Two parallel shafts in a robot's hand are 90 mm apart, and one gear has to link them. The driving spur has 30 teeth and the driven one 22, both module 1.5, 20° pressure angle, 12 mm face. Your gear sits on the line between them and turns on a fixed axle with a single 12 × 28 × 8 ball bearing with C3 clearance, whose outer ring you hold.

At peak the driven shaft takes 7.6 N m, in both directions, and it reaches 4,800 rpm. The room is greased, and centres may be 0.2 mm out. Our shop can't case-harden or grind tooth flanks. We'll build 600 a year.

The centre distance fixes the teeth: 90 mm at module 1.5 is (30 + 2z + 22) × 0.75, so z = 34. The gear then stands 48 mm from the driver and 42 from the driven shaft.

The tooth force is 7.6 N m / 16.5 mm = 460 N. Over a 12 mm face that gives 460 / (12 × 1.5 × 0.37) = 69 MPa at the root, low enough for a gear whose teeth are bent both ways.

Without flank grinding, the teeth must come right off the hob and stay right. I take 42CrMo4 as sold, grind the bore first, hob on it in two cuts and gas nitride, which distorts far less than quenching. Backlash of 0.15 mm alone doesn't safely bear the error in centres: 0.2 mm too close takes 2 × 0.2 × tan 20° = 0.146 mm of it, and the 0.004 mm left is less than the gears' runout, so the teeth could bind. I therefore set the hob 0.07 mm deeper on this gear. That thins its teeth by 2 × 0.07 × tan 20° = 0.05 mm and leaves about that much play in both meshes at the closest centres. It adds under 5% to the stress at the root.

The bearing presses into a 27.98 mm seat against a 2 mm shoulder with a 24 mm hole. That leaves nearly 10 mm of steel under the teeth, so the press doesn't disturb them.

The model, in FreeCAD:

```python
"""Idler gear."""

import math
import FreeCAD as App
import Part
from FreeCAD import Vector

PRESS = 0.02
BACKLASH = 0.15
HOB_DEEPER = 0.07  # thins this gear's teeth by 0.05, so that both meshes keep play with their centres 0.2 too close

MODULE, TEETH, WIDTH = 1.5, 34, 12
CHAMFER = 0.3


def turned(corners):
    """Corners (radius, height) revolved about z."""
    points = [Vector(r, 0, z) for r, z in corners]
    profile = Part.Face(Part.makePolygon(points + points[:1]))
    return profile.revolve(Vector(0, 0, 0), Vector(0, 0, 1), 360)


def polar(radius, angle):
    return Vector(radius * math.cos(angle), radius * math.sin(angle), 0)


def flank(module, teeth, radius):
    """Half the angle that a 20 degree involute tooth fills at a radius."""
    pressure, pitch_r = math.radians(20), module * teeth / 2
    roll = math.acos(min(1, pitch_r * math.cos(pressure) / radius))
    return ((math.pi * module - BACKLASH) / 4 - HOB_DEEPER * math.tan(pressure)) / pitch_r + math.tan(pressure) - pressure - math.tan(roll) + roll


def toothed(module, teeth, width):
    """A prism with spur teeth, a little larger than the blank; one gap lies on the x axis."""
    pitch_r, step = module * teeth / 2, 2 * math.pi / teeth
    root, tip = pitch_r - 1.25 * module - HOB_DEEPER, pitch_r + module + 0.1
    radii = (root + 0.35 * module, pitch_r, tip)
    side = [(r, step / 2 - flank(module, teeth, r)) for r in radii]
    edges = []
    for k in range(teeth):
        middle = k * step
        left = [polar(r, middle + a) for r, a in side]
        right = [polar(r, middle - a) for r, a in side]
        following = polar(tip, middle + step - side[2][1])
        edges += [
            Part.Arc(right[2], right[1], right[0]).toShape(),
            Part.Arc(right[0], polar(root, middle), left[0]).toShape(),
            Part.Arc(left[0], left[1], left[2]).toShape(),
            Part.LineSegment(left[2], following).toShape(),
        ]
    return Part.Face(Part.Wire(edges)).extrude(Vector(0, 0, width))


outer = MODULE * (TEETH + 2) / 2
lip, seat = 24 / 2, (28 - PRESS) / 2

blank = turned([
    (lip + CHAMFER, 0),
    (outer - CHAMFER, 0),
    (outer, CHAMFER),
    (outer, WIDTH - CHAMFER),
    (outer - CHAMFER, WIDTH),
    (seat + CHAMFER, WIDTH),
    (seat, WIDTH - CHAMFER),
    (seat, 2),
    (lip + CHAMFER, 2),
    (lip, 2 - CHAMFER),
    (lip, CHAMFER),
])

result = blank.common(toothed(MODULE, TEETH, WIDTH))
Part.show(result)
```
